The roof of a ducted quadcopter carries a strapped-on battery and action camera that press down with 9 N near the middle. From the craft's centre, y forward, it rests on M3 standoffs at (±15, 64) and (±7.1, -63.5). Two upright camera plates push tabs, 5 mm long, 2 mm thick and 1.7 mm high, into it at (±10.6, 48.5) and (±10.6, 63). Four air inlets, 88.5 mm across, lie just below it on axes at (±63.3, ±51.3) and must stay uncovered. A camera 19 mm square in side view pivots at y = 77.5, 12.5 mm under the plate, and tilts up 30°. A rubber pad, 2 mm thick and centred at y = -6.7, is glued on under the battery; it is 22 mm wide at y = -23.5 and has two triangular openings, which the plate repeats. An antenna holder slides on the rear standoffs; its cup, 18.5 mm across, points backward and 30° up, with the middle of its mouth at y = -80.2, 4.8 mm under the plate's underside. The plate must let it rise 1.5 mm and stop it there. The battery's lead has to get down through the plate, and cables need tying. Make 3,000 a year.

Load first: 9 N at the middle of a 127.5 mm span, on 2 mm sheet with about 19.8 mm left between the windows, gives 9 × 127.5 / 4 / (19.8 × 2² / 6) = 22 MPa. Phenolic laminate bears about 120, so routed sheet of that thickness is enough, and it hides the 1.7 mm tabs.

The plate is 37 mm wide under the battery, where the inlets leave room, and narrows beside them. Its closest edge, by the front standoffs, passes about 2 mm from an inlet.

At 30° the camera's upper edge rises 13 mm above its pivot, higher than the plate's underside, so the plate ends behind the pivot. The tail is notched for the antenna's cup, and the points beside the notch stop the cup. Windows lighten the plate and pass the battery lead; four narrow slots take cable ties. The two at y = -23.5 stand at x = ±12.5, where they begin 0.7 mm outside the battery pad; at ±10.8 the pad would cover 1 mm of their 1.6 mm width. The tab slots have relieved corners, because a round cutter's radii would keep the tabs off the flat ends.

CAD program (CadQuery, mm):

```python
"""Top plate."""

import math

import cadquery as cq

PLATE_T = 2
M3_CLEAR = 3.2
WINDOW_R = 1
FRONT_POST, REAR_POST = (15, 64), (7.1, -63.5)
CAMERA_W = 19.2
CHEEK_X = (CAMERA_W + PLATE_T) / 2
TOP_TAB_YS = (48.5, 63)
TAB_W = 5
TAB_END_PLAY, TAB_SIDE_PLAY = 0.05, 0.1  # in all; the sheet is bought to 0.1 on its thickness
DOG_BONE_D, DOG_BONE_INSET = 1.2, (0.3, 0.5)  # clears the slot's corners, so that a tab bears on flat ends
PAD_Y = -6.7
TOP_OUTLINE = [(0, 61.5, 3), (7.5, 64.8, 4), (10.2, 73.2, 1.5), (15.5, 70.5, 8), (19.4, 63.3, 4), (15.2, 57.5, 4), (15.2, 31, 40),
               (18.5, 19, 30), (18.5, -32, 20), (13, -46, 40), (12, -67, 2), (4.8, -71, 1.5), (3, -64.8, 2), (0, -63, 2)]
TOP_MIDDLE_WINDOWS = [[(0, 53.2, 2), (6.8, 49.5, WINDOW_R), (6.8, 34, WINDOW_R), (0, 30.3, 2)],
                      [(0, -41.3, 10), (5.8, -42.8, WINDOW_R), (4.6, -60, WINDOW_R), (0, -57.5, 2)]]
TOP_SIDE_WINDOWS = [[(1.2, 59.2), (6.8, 62.4), (6.8, 56)],
                    [(1, 28.5), (6.4, 31.5), (6.4, 2), (1, -3)],
                    [(1, -10.4), (6.4, -15.4), (6.4, -41), (1, -39.5)]]
TOP_TIE_SLOTS, TIE_SLOT_W = [(12.5, -23.5, 5.5), (REAR_POST[0], -57, 4.2)], 1.6  # x, y, length; the first pair lies just outside the battery pad
PAD_TRIANGLE = [(3.2, 0), (11.8, 9.4), (11.8, -9.4)]


def profile(corners):
    """A plate-thick shape from its corners; those without a radius get a window's."""
    points = [cq.Vector(c[0], c[1]) for c in corners]
    radii = [c[2] if len(c) > 2 else WINDOW_R for c in corners]
    shape = cq.Workplane("XY")
    for i, (point, radius) in enumerate(zip(points, radii)):
        back = (points[i - 1] - point).normalized()
        ahead = (points[(i + 1) % len(points)] - point).normalized()
        half_angle = back.getAngle(ahead) / 2
        setback = radius / math.tan(half_angle)
        start, end = point + back * setback, point + ahead * setback
        middle = point + (back + ahead).normalized() * (radius / math.sin(half_angle) - radius)
        shape = shape.lineTo(start.x, start.y) if i else shape.moveTo(start.x, start.y)
        shape = shape.threePointArc((middle.x, middle.y), (end.x, end.y))
    return shape.close().extrude(PLATE_T)


def symmetric(half):
    return half + [(-x, y, r) for x, y, r in half[::-1] if x]


def left_and_right(points):
    return [(side * x, y) for x, y in points for side in (1, -1)]


def window_pair(corners, shift=0):
    right = profile([(x, y + shift) for x, y in corners])
    return right.union(right.mirror("YZ"))


def tab_slots(ys):
    """Dog-boned slots for the tabs of both cheeks."""
    width, length = PLATE_T + TAB_SIDE_PLAY, TAB_W + TAB_END_PLAY
    dx, dy = width / 2 - DOG_BONE_INSET[0], length / 2 - DOG_BONE_INSET[1]
    centres = left_and_right([(CHEEK_X, y) for y in ys])
    corners = [(x + i * dx, y + j * dy) for x, y in centres for i in (1, -1) for j in (1, -1)]
    slots = cq.Workplane("XY").pushPoints(centres).rect(width, length).extrude(PLATE_T)
    return slots.union(cq.Workplane("XY").pushPoints(corners).circle(DOG_BONE_D / 2).extrude(PLATE_T))


POSTS = left_and_right([FRONT_POST, REAR_POST])

plate = profile(symmetric(TOP_OUTLINE))
for window in TOP_MIDDLE_WINDOWS:
    plate = plate.cut(profile(symmetric(window)))
for window in TOP_SIDE_WINDOWS:
    plate = plate.cut(window_pair(window))
plate = plate.cut(window_pair(PAD_TRIANGLE, PAD_Y))
for x, y, length in TOP_TIE_SLOTS:
    plate = plate.cut(
        cq.Workplane("XY").pushPoints(left_and_right([(x, y)])).slot2D(length, TIE_SLOT_W, 90).extrude(PLATE_T)
    )
plate = plate.cut(tab_slots(TOP_TAB_YS))
plate = plate.cut(cq.Workplane("XY").pushPoints(POSTS).circle(M3_CLEAR / 2).extrude(PLATE_T))

result = plate
```
